- Outer half of the swinging gearbox on a robot vacuum cleaner's right wheel. It closes the gears in, and takes the spring that presses the wheel down.
- Datum: pivot (motor axis) at x = 0, wheel axle at x 58.5; joint face z = 0, outward positive; mm. At rest the axle lies 5 lower than the pivot, so x slopes down 4.9 degrees to the wheel; heights, and distances toward or away from the wheel, are given upright and level.
- Gears: radius 7.4, 10 and 12.4 on the three pins below and 15 on the axle, to z 9.6. The motor pinion ends at z 4.1 and must not creep off.
- Three pins, 2 across, at x 10, 23.2 and 39.3, ending at z 12.15. Bush 4 x 6 x 2.5 from z 10.
- Motor plate's screws, 2.2: (17, ±12.6), (76.9, 0).
- Chassis saddle: bore 8.3, z 13.1 to 15.6.
- Wheel housing's stops for the arm: at rest a rib 17.8 above the axle, z 1 to 9; at full drop the end of the spring post's slot, 17.5 above the pivot and 2.8 from it toward the wheel.
- Spring loop: 4.9 beyond the pivot, seen from the wheel, and 24 above it, z 6.5, pulling 19 N toward the wheel for years, through 28 degrees of swing.
- Drop switch: leaf 20 to 23 above the pivot and 1.6 from it toward the wheel, at z −5.5, to be pushed 3.3 at full drop.
- 50,000 a year.

The spring never lets go, so creep decides the material: PA6 with 30% glass. The tray is moulded open side down, with 2 mm walls and rounded inner edges.

- The spring's post is about 4 x 12 mm. Its root sees 19 N × 13 mm / 30 mm³ = 8 MPa, modest for a lasting load.
- The hook leans back 35 degrees. The arm swings 28, so the loop cannot slide off at full drop.
- From the same post a 3.6 mm finger reaches past the joint face and pushes the switch's leaf.
- An 8 mm trunnion, cored to keep its wall even, turns in the saddle. A raised ring behind it limits side play.
- The pins sit in blind bores of 2.03 mm. Tray and plate shut them in, so they need no pressing.
- A peg over the motor pinion ends at z 4.9 and keeps it on its shaft.

CAD program (build123d, mm):

```python
"""Right gear tray, mirrored from the left one: the robot's up is toward -y. Points of the robot's side view count x from the wheel axle and z from the floor; in_arm turns them into the tray's frame, with the pivot at the origin."""

import math
from build123d import *

THIN = 2.0
DRAFT, DEEP_DRAFT = 1.0, 0.6
THIN_COVE = THIN / 2
BIG, SMALL = 2.9, 2.2  # thread-forming screws
PILOT = {BIG: 2.3, SMALL: 1.7}
BOSS = {BIG: 6.4, SMALL: 5.2}


def polar(r, angle, about=(0, 0)):
    return about[0] + r * math.cos(math.radians(angle)), about[1] + r * math.sin(math.radians(angle))


PINION = 12
PIN_D = 2
PIN_LENGTH = 14
WHEEL_STAGES = ((0.5, 28), (0.6, 32), (0.7, 34), (0.8, 36))
WHEEL_CASE = 10


def train(stages, headings):
    """Shafts from the motor's at the origin to the output: x, y and the turn at which the teeth mesh."""
    shafts = [(0, 0, 0)]
    for (module, teeth), heading in zip(stages, headings):
        x, y, turn = shafts[-1]
        shafts.append((*polar(module * (PINION + teeth) / 2, heading, (x, y)), heading + 180 - (180 - (heading - turn) * PINION) / teeth))
    return shafts


WHEEL_SHAFTS = train(WHEEL_STAGES, (0, 0, 0, 0))
WHEEL_R = 35
ARM, PIVOT_Z, ARM_Y, DROP = WHEEL_SHAFTS[-1][0], 40, 127.5, 28
ARM_TILT = math.degrees(math.asin((PIVOT_Z - WHEEL_R) / ARM))
PIVOT_X = -ARM * math.cos(math.radians(ARM_TILT))
ARM_SCREWS = [(17, 12.6), (17, -12.6), (ARM + 18.4, 0)]
CURB_Y1 = 143.1
ARM_ROOF_Z = 57.5
SPRING_X0 = -64
SPRING_Y = 134
SPRING_Z = 64
SPRING_WIRE = 1.1
SPRING_GAP = 0.8
HOOK_LEAN = DROP + 7  # the arm's hook leans back further than the arm swings, and so keeps the spring's loop at full drop
CUT = Mode.SUBTRACT
UP = [0, 0, 1]


def outline(points, r=0):
    """A closed sketch with corners of radius r. A third number is the radius of the arc that ends at that point (+ turns right)."""
    with BuildSketch() as sketch:
        with BuildLine():
            for a, b in zip([points[-1], *points], points):
                RadiusArc(a[:2], b[:2], b[2]) if len(b) > 2 else Line(a[:2], b)
        make_face()
        if r:
            fillet(sketch.vertices(), r)
    return sketch.face()


def disc(d, at=(0, 0)):
    return Face(Wire.make_circle(d / 2, Plane((at[0], at[1], 0))))


def discs(d, points):
    return [disc(d, at) for at in points]


def tangents(circles):
    """For circles (x, y, r) listed anticlockwise: the two ends of each straight that runs round them."""
    ends = []
    for a, b in zip(circles, [*circles[1:], circles[0]]):
        out = math.degrees(math.atan2(b[1] - a[1], b[0] - a[0]) - math.acos((a[2] - b[2]) / math.dist(a[:2], b[:2])))
        ends.append((polar(a[2], out, a), polar(b[2], out, b), out))
    return ends


def wrap(circles, grow=0):
    """The sketch that a belt round these circles would enclose."""
    circles = [(x, y, r + grow) for x, y, r in circles]
    ends, edges = tangents(circles), []
    for circle, (_, arrive, before), (leave, on, after) in zip(circles, [ends[-1], *ends], ends):
        edges += [Edge.make_three_point_arc(arrive, polar(circle[2], before + (after - before) % 360 / 2, circle), leave), Edge.make_line(leave, on)]
    return Face(Wire(edges))


def prism(sketch, z0, z1, draft=0, on=Plane.XY):
    """The sketch at z0, extruded to z1 and narrowing on its way by the draft."""
    way = (0, 0, math.copysign(1, z1 - z0))
    solid = extrude(Pos(0, 0, z0) * sketch, abs(z1 - z0), way, mode=Mode.PRIVATE).solid()
    if draft:
        solid = solid.draft([f for f in solid.faces() if abs(f.normal_at().Z) < 1e-6], Plane((0, 0, z0), z_dir=way), draft)
    return solid.moved(on.location)


def pad(sketches, z0, z1, draft=0, on=Plane.XY, mode=Mode.ADD):
    add([prism(s, z0, z1, draft, on) for s in (sketches if isinstance(sketches, list) else [sketches])], mode=mode)


def pocket(sketches, z0, z1, draft=0, on=Plane.XY):
    pad(sketches, z0, z1, draft, on, CUT)


def rounded(solid, r, way=UP):
    """The solid with the edges round one end rounded; way points to that end."""
    return solid.fillet(r, solid.faces().sort_by(Axis((0, 0, 0), way))[-1].edges())


def revolved(points, at=(0, 0), start=0, arc=360):
    """The profile (r, z), revolved about an upright axis."""
    solid = revolve(Plane.XZ * outline(points), Axis.Z, arc, mode=Mode.PRIVATE).solid()
    return solid.moved(Location((at[0], at[1], 0), (0, 0, start)))


def pilots(points, z0, z1, screw, on=Plane.XY):
    """Cored holes for thread-forming screws, open at z0."""
    pocket(discs(PILOT[screw] + 0.1, points), z0, z1, DEEP_DRAFT, on)


def lead_ins(d, points, z, way, size=0.3, on=Plane.XY):
    """Chamfers at the mouths of bores that run from z along way (+1 or -1)."""
    cone = [(0, z), (d / 2 + size, z), (d / 2 - 0.2, z + way * (size + 0.2)), (0, z + way * (size + 0.2))]
    add([revolved(cone, at).moved(on.location) for at in points], mode=CUT)


ARM_HULL = [(0, 0, 11.2), (ARM, 0, 15.8)]
PINS, PIN_FOOT = [shaft[:2] for shaft in WHEEL_SHAFTS[1:-1]], -1.85


def gear_tray(hull, screws, depth, pinion_stop=0, cove=0):
    """A tray that closes on a motor plate at z = 0, with bosses for the plate's screws."""
    case, room = prism(wrap(hull, THIN), 0, depth + THIN, DEEP_DRAFT), prism(wrap(hull), 0, depth, DEEP_DRAFT)
    if cove:
        case, room = rounded(case, cove + THIN), rounded(room, cove)
    add(case)
    pad(discs(BOSS[SMALL] + 0.2, screws), 0, depth + THIN, DEEP_DRAFT)
    add(room - [prism(s, 0, depth, -DEEP_DRAFT) for s in discs(BOSS[SMALL], screws)], mode=CUT)
    pilots(screws, 0, depth + 0.5, SMALL)
    if pinion_stop:
        pad(disc(3), depth, pinion_stop, DRAFT)  # keeps the motor's pinion on its shaft


def in_arm(x, z):
    """A point of the robot's side view, in the left arm's own frame."""
    return polar(math.hypot(x - PIVOT_X, z - PIVOT_Z), math.degrees(math.atan2(z - PIVOT_Z, x - PIVOT_X)) + ARM_TILT)


def spring_hook(x, way, lean=0):
    """The side view of a hook that reaches from a post's face at x under the spring's loop and up through it, leaning back over the wire."""
    throat = [(SPRING_GAP + SPRING_WIRE - (v - 0.2) * math.tan(math.radians(lean)), v) for v in (2.8, -0.6)]
    return [(x + way * u, SPRING_Z + v) for u, v in ((-1, -3.35), (5.5, -3.35), (5.5, 1), (4.2, 2.8), *throat, (-1, -0.6))]


def arm_hook():
    return outline([in_arm(*corner) for corner in spring_hook(SPRING_X0, 1, HOOK_LEAN)])


def make_left_gear_tray():
    top = WHEEL_CASE + THIN
    with BuildPart() as tray:
        # Spring post, with the finger that trips the drop switch
        pad(outline([in_arm(SPRING_X0 - 4, PIVOT_Z + 5), in_arm(SPRING_X0, PIVOT_Z + 5), in_arm(SPRING_X0, SPRING_Z), in_arm(SPRING_X0 - 4, SPRING_Z)], 0.6), 0, top, DEEP_DRAFT)
        pad(arm_hook(), SPRING_Y - ARM_Y - 2, SPRING_Y - ARM_Y + 2, DEEP_DRAFT)
        pad(disc(3.6, in_arm(SPRING_X0 - 2, ARM_ROOF_Z + 3.5)), 0, -9, DEEP_DRAFT)
        gear_tray(ARM_HULL, ARM_SCREWS, WHEEL_CASE, 4.9, THIN_COVE)
        # Outer trunnion, and the seats of pins and bush
        pad([disc(12), disc(9.4, (ARM, 0)), *discs(5, PINS)], top, top + 0.7)
        pad(disc(8), top, CURB_Y1 - ARM_Y)
        pocket(disc(4.4), CURB_Y1 - ARM_Y, top, DRAFT)
        pad(discs(5, PINS), WHEEL_CASE, WHEEL_CASE - 0.3)
        pocket(discs(PIN_D + 0.03, PINS), WHEEL_CASE - 0.3, PIN_FOOT + PIN_LENGTH + 0.05)  # the pins are shut in, not pressed
        pocket(disc(6, (ARM, 0)), WHEEL_CASE, top + 0.7)
        lead_ins(PIN_D, PINS, WHEEL_CASE - 0.3, 1)
        lead_ins(6, [(ARM, 0)], top + 0.7, -1)
    return tray.part


with BuildPart() as tray:
    add(mirror(make_left_gear_tray(), Plane.XZ, mode=Mode.PRIVATE))

result = tray.part
```
